Dark face of a robot's head, below its forehead camera.

- Datum: the head's tilt axis at its middle; x across, y to the back, z up; mm.
- Held by the head's inner frame: a flat face at y = −58 with M3 clearance holes at x = ±42, z = 11. The screws come from behind and must not show.
- Upper neighbour: the helmet's rim at z = 20, reaching y = −102 in front and x = ±76 at the sides.
- Rear neighbour: the jaw shell, whose edge runs from y = −62 at z = 20 to y = −44 at z = −47. There it is about 146 wide at the top and 73 at the bottom.
- A 66 mm neck stands behind it.
- Carries nothing but itself; touched by hands now and then.
- Needed: 50 a year, for dry rooms.

The visor must look like one dark surface, so both screws have to end inside it. I print it in black PA12 powder: the colour goes without paint, and only 50 a year don't pay for a mould. A plain two-part mould, drawn from front to back, could make the shape, but the thick bosses would leave sink marks on the dark face.

The shell is 2.5 mm thick from front to back. Square to its sloping faces that leaves about 2.2 mm in front and 2 mm at the facets beside it, enough for a cover that carries only itself. Its faceted front reaches y = −97 at the top, 5 mm behind the helmet's rim, so the helmet forms a small brow over it. Downward it draws back to y = −62, and its rear edge follows the jaw's sloping line. Top and bottom are open, since the helmet and the neck lie there.

Two 9 mm bosses run from the frame's face forward until they merge with the shell. Each has a 4 mm hole, 8 mm deep, for a heat-set M3 insert. They end within the wall, so nothing shows outside.

The model, in build123d:

```python
"""Visor. Here z counts from the ground under the robot: the head's tilt axis, the brief's datum, is at y = 0, z = 1420."""

from collections import defaultdict, namedtuple
from functools import cache
from build123d import *

PITCH = {2: 0.4, 2.5: 0.45, 3: 0.5, 4: 0.7, 5: 0.8, 6: 1, 8: 1.25, 22: 1.5}
CLEARANCE = {2: 2.4, 2.5: 2.9, 3: 3.4, 4: 4.5, 5: 5.5, 6: 6.6, 8: 9}
PEG_LEAD = 1.5
CHEST_SWEEP = 0.3  # how fast the front falls back beside its flat
HELMET_ROWS = [(1440, 76, 102, 78, 50, 22), (1484, 76, 102, 78, 50, 22), (1514, 72, 92, 73, 46, 22), (1535, 63, 74, 62, 38, 22), (1548, 46, 52, 44, 26, 18), (1553, 24, 26, 24, 13, 8)]
JAW_ROWS = [(1373, 42, 62, 56, 20, 10), (1395, 57, 74, 66, 28, 16), (1420, 68, 87, 73, 38, 20), (1440, 73, 97, 76, 46, 21)]
HEAD_SHELL = 2.5
VISOR_EDGE = ((-62, 1440), (-44, 1373))  # y and z
X = Vector(1, 0, 0)
Y = Vector(0, 1, 0)
DOWN = (Align.CENTER, Align.CENTER, Align.MAX)
CUT = Mode.SUBTRACT
HERE = Location()
TO_Y = Rot(-90, 0, 0)
Bore = namedtuple("Bore", "at out d depth kind")  # a hole by its mouth and the way that this looks


def grid(xs, ys, zs):
    return [(x, y, z) for x in xs for y in ys for z in zs]


def both(size, about=0):
    return (about - size, about + size)


def drilled(d, depth, out, points, kind="drill"):
    return [Bore(Vector(p), out, d, depth, kind) for p in points]


def countersink(hole):
    """Across the mouth: for an ISO 10642 head, or else to lead a peg in."""
    return next((2.24 * m for m, d in CLEARANCE.items() if d == hole.d), hole.d + 2 * PEG_LEAD)


def drill(holes):
    """Cuts a hole table. The drill runs on below a blind thread or a blind reamed hole."""
    alike = defaultdict(list)
    for h in holes:
        alike[h.d, h.depth, h.kind].append(h)
    for (d, depth, kind), some in alike.items():
        with Locations(*[Plane(h.at, z_dir=h.out).location for h in some]):
            Cylinder(d / 2, depth, align=DOWN, mode=CUT)
            if kind == "tap":
                Cylinder((d - PITCH[d]) / 2, depth + 2 * PITCH[d], align=DOWN, mode=CUT)
            if kind == "ream":
                Cylinder(d / 2 - 0.1, depth + 1, align=DOWN, mode=CUT)
            if kind == "countersink":
                Cone(0, countersink(some[0]) / 2, countersink(some[0]) / 2, align=DOWN, mode=CUT)


def rod(d, z0, z1, frame=HERE, mode=Mode.ADD):
    with Locations(frame * Pos(0, 0, (z0 + z1) / 2)):
        Cylinder(d / 2, abs(z1 - z0), mode=mode)


def outline_of(corners, plane=Plane.XY):
    """A sketch through corners (u, v) or (u, v, radius)."""
    area = sum(a[0] * b[1] - a[1] * b[0] for a, b in zip(corners, [*corners[1:], corners[0]]))
    with BuildSketch(plane) as outline:
        Polygon(*[c[:2] for c in (corners if area > 0 else corners[::-1])], align=None)
        for u, v, radius in (c for c in corners if len(c) > 2 and c[2]):
            fillet(outline.vertices().sort_by_distance((u, v, 0))[0], radius)
    return outline.sketch


def mirrored(half):
    """The corners of one half, then those of the other."""
    return [*half, *[(-u, *rest) for u, *rest in half[::-1] if u]]


def faceted(rows, wall=0, ends=(0, 0), sweep=CHEST_SWEEP, ruled=True, mode=CUT):
    """A body through rows; with a wall, the room inside it is cut, its first and last rows shifted by ends."""
    sections = []
    for k, (z, half, front, back, flat, r) in enumerate(rows):
        z += ends[0] * (k == 0) + ends[1] * (k == len(rows) - 1)
        fall, corner = (half - flat) * sweep, (half - flat) * max(sweep, 0.3) + 2
        half, front, back, flat, r = half - wall, front - wall, back - wall, flat - wall / 4, r - wall
        sections.append(outline_of(mirrored([(flat, -front, r), (half, fall - front, r), (half, back - corner, r), (half - corner, back, r)]), Plane.XY.offset(z)))
    loft(sections, ruled=ruled, mode=mode if wall else Mode.ADD)


BROW_Z = HELMET_ROWS[0][0]
VISOR_SCREWS = grid(both(42), [-58], [BROW_Z - 9])


def edge_plane(edge):
    (y0, z0), (y1, z1) = edge
    return Plane((0, y0, z0), x_dir=X, z_dir=(0, z0 - z1, y1 - y0))


@cache
def face_shell():
    with BuildPart() as shell:
        faceted(JAW_ROWS, sweep=1.1)
        faceted(JAW_ROWS, HEAD_SHELL, sweep=1.1)
    return shell.part


with BuildPart() as visor:
    add(face_shell())
    split(bisect_by=edge_plane(VISOR_EDGE), keep=Keep.BOTTOM)
    with BuildPart():  # two bosses that end in the shell
        for p in VISOR_SCREWS:
            rod(9, -45, 0, Pos(p) * TO_Y)
        faceted(JAW_ROWS, HEAD_SHELL / 2, sweep=1.1, mode=Mode.INTERSECT)
    drill(drilled(4, 8, Y, VISOR_SCREWS))

result = visor.part
```
